A micro servo needs 50,000 first reduction gears a year, each turning freely in grease on a fixed Ø1.2 pin at up to about 4,900 rpm on a 7.4 V supply and carrying 0.0215 N·m at stall. Heights count from the gear's underside, which runs on a Ø3 shim: the motor's pinion (10 teeth, module 0.18, shift +0.45) is 5.4 mm to one side with teeth from −0.3 to 1.0 mm, and must be slowed 5:1; the next wheel (48 teeth, module 0.2, shift −0.5) is 6.0 mm to the other side with teeth from 0.9 to 1.7 mm, and must be slowed a further 4:1. All teeth have a 20° pressure angle, another gear rests on this one at 2.0 mm, and the surrounding well is Ø9.5 up to 0.6 mm.

The two ratios give a 50-tooth wheel and a 12-tooth pinion. With the neighbours' modules and opposite shifts, the centres come out at 0.18 × 60/2 = 5.4 mm and 0.2 × 60/2 = 6.0 mm.

The wheel is only 0.6 mm wide, since its teeth carry 0.0215 N·m/4.5 mm = 4.8 N. That also leaves 0.3 mm under the next wheel. The pinion fills the height from 0.6 to 2.0 mm. It overlaps the next wheel's teeth by 0.3 mm at each end, so the mesh stays full when either gear rises a little, and its end carries the gear above.

Wheel and pinion are metal injection moulded together, because there is no run-out for a hob between them. The 16MnCr5 is case hardened against wear after the Ø1.22 bore is reamed. The wheel's teeth are 0.03 mm thinner, for backlash.

CAD program (CadQuery, mm):

```python
"""First gear."""

import math
import cadquery as cq


class Gear:
    def __init__(self, teeth, module, shift, thin, z, h):
        self.teeth, self.module, self.shift, self.thin, self.z, self.h = teeth, module, shift, thin, z, h


DECK_Z = 15.9
PRESSURE_ANGLE = 20
RUN_PLAY = 0.02
BREAK = 0.1
WHEEL_GAP = 0.3
TIP_CUT, DEDENDUM = 0.06, 1.3  # in modules: the pinions' shortened tips, and the depth of a fully rounded root
SHIM_T = 0.2
WHEEL_1 = Gear(50, 0.18, -0.45, 0.03, DECK_Z + SHIM_T, 0.6)
WHEEL_2 = Gear(48, 0.2, -0.5, 0.03, WHEEL_1.z + WHEEL_1.h + WHEEL_GAP, 0.8)
PINION_1 = Gear(12, 0.2, 0.5, 0, WHEEL_1.z + WHEEL_1.h, WHEEL_2.h + 2 * WHEEL_GAP)
PIN_D = 1.2


def level(z):
    return cq.Workplane("XY", origin=(0, 0, z))


def polar(r, degrees):
    return r * math.cos(math.radians(degrees)), r * math.sin(math.radians(degrees))


def tip_d(gear):
    return gear.module * (gear.teeth + 2 + 2 * gear.shift - (2 * TIP_CUT if gear.shift > 0 else 0))


def root_d(gear):
    return gear.module * (gear.teeth - 2 * DEDENDUM + 2 * gear.shift)


def pressure_at(gear, r):
    """The involute's pressure angle at radius r, in radians; under the base circle the flank is radial."""
    return math.acos(min(gear.module * gear.teeth / 2 * math.cos(math.radians(PRESSURE_ANGLE)) / r, 1))


def half_tooth(gear, r):
    """Half the angle that an involute tooth takes at radius r."""
    pressure, here = math.radians(PRESSURE_ANGLE), pressure_at(gear, r)
    thickness = gear.module * (math.pi / 2 + 2 * gear.shift * math.tan(pressure)) - gear.thin
    return math.degrees(thickness / (gear.module * gear.teeth) + math.tan(pressure) - pressure - math.tan(here) + here)


def foot_r(gear):
    """Where the flank ends, so that one arc touches both flanks of a gap and the root circle."""
    low, high = root_d(gear) / 2, tip_d(gear) / 2
    for _ in range(30):
        r = (low + high) / 2
        gap = math.radians(180 / gear.teeth - half_tooth(gear, r))
        slope = gap + pressure_at(gear, r)
        floor = r * math.cos(gap) - r * math.sin(gap) * (1 - math.sin(slope)) / math.cos(slope)
        low, high = (r, high) if floor < root_d(gear) / 2 else (low, r)
    return r


def teeth(gear, z):
    """A gear's outline at height z with a tooth on +x; the roots are fully rounded."""
    root, foot, tip, pitch = root_d(gear) / 2, foot_r(gear), tip_d(gear) / 2, 360 / gear.teeth
    radii = [foot + (tip - foot) * (k / 4) ** 1.5 for k in range(5)]
    outline = level(z).moveTo(*polar(foot, -half_tooth(gear, foot)))
    for k in range(gear.teeth):
        rising, falling = ([polar(r, k * pitch + side * half_tooth(gear, r)) for r in radii] for side in (-1, 1))
        following = polar(foot, (k + 1) * pitch - half_tooth(gear, foot))
        outline = (
            outline.spline(rising[1:], includeCurrent=True)
            .threePointArc(polar(tip, k * pitch), falling[-1])
            .spline(falling[-2::-1], includeCurrent=True)
            .threePointArc(polar(root, (k + 0.5) * pitch), following)
        )
    return outline.close()


def spur(*gears):
    """One gear, or a pinion on its wheel."""
    piece = cq.Workplane("XY")
    for gear in gears:
        piece = piece.add(teeth(gear, gear.z - gears[0].z).extrude(gear.h))
    return piece.combine()


def gear_bore(d, bottom, top):
    """A bore with both mouths chamfered."""
    r = d / 2
    return (
        cq.Workplane("XZ")
        .polyline([(0, bottom), (r + BREAK, bottom), (r, bottom + BREAK), (r, top - BREAK), (r + BREAK, top), (0, top)])
        .close()
        .revolve(360, (0, 0, 0), (0, 1, 0))
    )


result = spur(WHEEL_1, PINION_1).cut(gear_bore(PIN_D + RUN_PLAY, 0, WHEEL_1.h + PINION_1.h))
```
